Children must be able to swap the 9.8 g battery of a small toy quadcopter without tools, yet it has to stay in through a 1 m fall; this part carries it and closes the frame from below, 100,000 times a year. The datum is the frame's flat underside at its centre, x forward: 62 × 32 mm, pilot holes for 1.7 mm screws at (±14, ±13.6), open channels 3.3 mm wide at the middle of the front and both side edges, and two 1.4 mm battery leads in a 1.3 mm deep notch at x −22, y −16, which need clamping. The cell is 33 × 20 × 8 mm, may swell a tenth in thickness, enters from the rear and ends at x 15.5 under the frame's flat shelves; a 2 mm square switch lever at (21.3, −7) slides 2 mm across, and the ground is 14 mm below.

The cell's ceiling is the frame itself, so the tub can be open at the top. That lets a PP injection mould form the whole bay with one core and no slide.

The bay is 8.8 mm high, which just takes the tenth of swelling. Its mouth flares 2 mm a side to lead the cell in. The floor is 1.2 mm thick, and its lowest lip stays 3.1 mm off the ground.

A tongue in the floor, 20 mm long and 12 mm wide, carries a square catch 2.2 mm high behind the cell. Pressing it clear strains the root by 1.5 × 1.2 × 2.2/20² = 1%, which PP takes repeatedly. Whether it holds in a 1 m fall needs a test. A 10 mm gap in the front wall lets a finger push the cell out.

Three keys enter the frame's channels and locate the plate, which squeezes the leads by 0.1 mm.

The model, in FreeCAD:

```python
"""Belly tray. Closes the frame from below, and carries the battery in a tub that hangs clear of the ground.
Heights count from the ground: the frame's underside, the brief's datum, is at z = 14"""

import math
import FreeCAD as App
import Part
from FreeCAD import Vector

CLEAR_D = 2
FRAME_FOOT_Z = 14
TRAY, TRAY_R = (62, 32), 3
BELLY_SCREW_X, BELLY_SCREW_Y = 14, 13.6
CELL, CELL_FRONT_X = (33, 20, 8), 15.5
CELL_PLAY = (0.8, 1, 0.8)  # room in the bay for a cell that is over size, or has swollen by a tenth
BELLY_WALL, FLOOR_T, BELLY_REAR_X, TUB_DRAFT = 0.8, 1.2, -26, 1
MOUTH_L, MOUTH_FLARE, MOUTH_DROP, PUSH_W = 5, 2, 1.3, 10
TONGUE_L, TONGUE_W, TONGUE_SLOT = 20, 12, 1
CATCH_H, CATCH_T, TAB_L = 2.2, 1.2, 7.5
KEY = (3, 3.2, 0.6)
SWITCH_AT = (21.3, -7)
SWITCH_TRAVEL = 2
LEVER = 2
CELL_Z = FRAME_FOOT_Z - CELL_PLAY[2] - CELL[2]
BELLY_Z = FRAME_FOOT_Z - BELLY_WALL
FLOOR_Z = CELL_Z - FLOOR_T
CELL_REAR_X = CELL_FRONT_X - CELL[0]
CATCH_X = CELL_REAR_X - CELL_PLAY[0]
TONGUE_ROOT_X, TAB_END_X, LIP_Z = CATCH_X + TONGUE_L, CATCH_X - TAB_L, CELL_Z - MOUTH_DROP


def four(x, y):
    return [(x, y), (-x, y), (-x, -y), (x, -y)]


def whole(half):
    """The full outline of a left half."""
    return half + [(x, -y, radius) for x, y, radius in half[::-1]]


def outline(corners, z, grow=0):
    """A closed wire through counterclockwise corners (x, y, radius), grown outward. Only square corners take a radius."""
    points = [Vector(x, y, z) for x, y, _ in corners]
    ahead = [(points[(i + 1) % len(points)] - p).normalize() for i, p in enumerate(points)]
    starts, ends, arcs = [], [], []
    for i, (_, _, radius) in enumerate(corners):
        back, on = ahead[i - 1], ahead[i]
        out = Vector(back.y + on.y, -back.x - on.x, 0)
        corner = points[i] + out * (grow / (1 + back.dot(on)))
        r = radius + grow if radius else 0
        starts.append(corner - back * r)
        ends.append(corner + on * r)
        arcs.append(corner + (on - back) * r + out.normalize() * r if radius else None)
    edges = []
    for i, middle in enumerate(arcs):
        if middle is not None:
            edges.append(Part.Arc(starts[i], middle, ends[i]).toShape())
        edges.append(Part.LineSegment(ends[i], starts[(i + 1) % len(starts)]).toShape())
    return Part.Wire(edges)


def prism(corners, z, height):
    return Part.Face(outline(corners, z)).extrude(Vector(0, 0, height))


def drafted(corners, z, height, taper):
    """A prism that narrows by the taper, in degrees, away from z."""
    grow = -abs(height) * math.tan(math.radians(taper))
    return Part.makeLoft([outline(corners, z), outline(corners, z + height, grow)], True, True)


def side_profile(points, half_width):
    """A solid from (x, z) points, that reaches as far to the left as to the right."""
    wire = Part.makePolygon([Vector(x, -half_width, z) for x, z in points + points[:1]])
    return Part.Face(wire).extrude(Vector(0, 2 * half_width, 0))


def bay_plan(wall, rear_x):
    """Left half of the battery's room at the level of its floor, grown by a wall: its mouth flares toward the rear."""
    side = (CELL[1] + CELL_PLAY[1]) / 2 + wall
    half = [(CELL_FRONT_X + wall, side, 0.5 + wall), (CATCH_X, side, 0), (CATCH_X - MOUTH_L, side + MOUTH_FLARE, 0)]
    return half + [(rear_x, side + MOUTH_FLARE, 0)] * (rear_x < CATCH_X - MOUTH_L)


def battery_bay():
    """The battery's room from the floor up, drafted, and a gap in its front wall at which a finger pushes the battery out."""
    gap = [(CELL_FRONT_X + 2 * BELLY_WALL, PUSH_W / 2, 0), (CELL_FRONT_X, PUSH_W / 2, 0)]
    return drafted(whole(gap + bay_plan(0, -TRAY[0])), CELL_Z, FRAME_FOOT_Z - CELL_Z, -TUB_DRAFT)


def mouth_ramp():
    """The room over the floor's lip, which falls away toward the mouth."""
    ramp = side_profile([(CATCH_X, CELL_Z), (CATCH_X - MOUTH_L, LIP_Z), (-TRAY[0], LIP_Z), (-TRAY[0], CELL_Z)], TRAY[1])
    return ramp.common(prism(whole(bay_plan(0, -TRAY[0])), CELL_Z, -CELL_Z))


lip_x, lip_under = CATCH_X - MOUTH_L, LIP_Z - BELLY_WALL

# Tub: its floor runs out in a falling lip
tub_wall = BELLY_WALL + (BELLY_Z - CELL_Z) * math.tan(math.radians(TUB_DRAFT))
belly = drafted(whole(bay_plan(tub_wall, lip_x)), BELLY_Z, -BELLY_Z, TUB_DRAFT)
belly = belly.cut(side_profile([(TRAY[0], FLOOR_Z), (CATCH_X, FLOOR_Z), (lip_x, lip_under), (lip_x, 0), (TRAY[0], 0)], TRAY[1]))

# Plate, with keys that enter three channels and locate it
plate = whole([(TRAY[0] / 2 - 0.05, TRAY[1] / 2 - 0.05, TRAY_R), (BELLY_REAR_X, TRAY[1] / 2 - 0.05, 1)])
belly = belly.fuse(prism(plate, BELLY_Z, BELLY_WALL)).removeSplitter()
key_x, key_y = KEY[0] / 2, KEY[1] / 2
key_in = KEY[2] * math.tan(math.radians(20))
keys = []
for bearing, edge in ((0, TRAY[0] / 2), (90, TRAY[1] / 2), (270, TRAY[1] / 2)):
    key = Part.makeWedge(-key_x, 0, -key_y, -key_y + key_in, -key_x + key_in,
                         key_x, KEY[2], key_y, key_y - key_in, key_x - key_in)
    key.rotate(Vector(0, 0, 0), Vector(1, 0, 0), 90)
    key.translate(Vector(edge - KEY[0], 0, FRAME_FOOT_Z))
    key.rotate(Vector(0, 0, 0), Vector(0, 0, 1), bearing)
    keys.append(key)
belly = belly.multiFuse(keys).removeSplitter()
belly = belly.cut(battery_bay()).cut(mouth_ramp())

# A springy tongue in the floor. Its catch stands square behind the battery; the ramp beyond leads the battery in, and is the tab that frees it
slot_y = TONGUE_W / 2 + TONGUE_SLOT
belly = belly.cut(prism(whole([(TONGUE_ROOT_X, slot_y, 0.4), (TONGUE_ROOT_X - CELL[0], slot_y, 0.4)]), CELL_Z, -CELL_Z))
crest = CELL_Z + CATCH_H
tongue = side_profile([(TONGUE_ROOT_X, FLOOR_Z), (TONGUE_ROOT_X, CELL_Z), (CATCH_X, CELL_Z), (CATCH_X, crest),
                       (CATCH_X - CATCH_T, crest), (TAB_END_X, LIP_Z), (TAB_END_X, lip_under),
                       (CATCH_X - CATCH_T - 0.1, crest - CATCH_T), (CATCH_X - CATCH_T, FLOOR_Z)], TONGUE_W / 2)
belly = belly.fuse(tongue).removeSplitter()

# Slot for the switch's lever, and four screw holes
slot_x, slot_y = (LEVER + 1) / 2, (LEVER + SWITCH_TRAVEL + 1) / 2
slot = prism(whole([(slot_x, slot_y, 0.5), (-slot_x, slot_y, 0.5)]), FRAME_FOOT_Z, -BELLY_WALL)
belly = belly.cut(slot.translated(Vector(*SWITCH_AT, 0)))
for x, y in four(BELLY_SCREW_X, BELLY_SCREW_Y):
    belly = belly.cut(Part.makeCylinder(CLEAR_D / 2, BELLY_WALL, Vector(x, y, BELLY_Z)))

result = belly.removeSplitter()
Part.show(result)
```
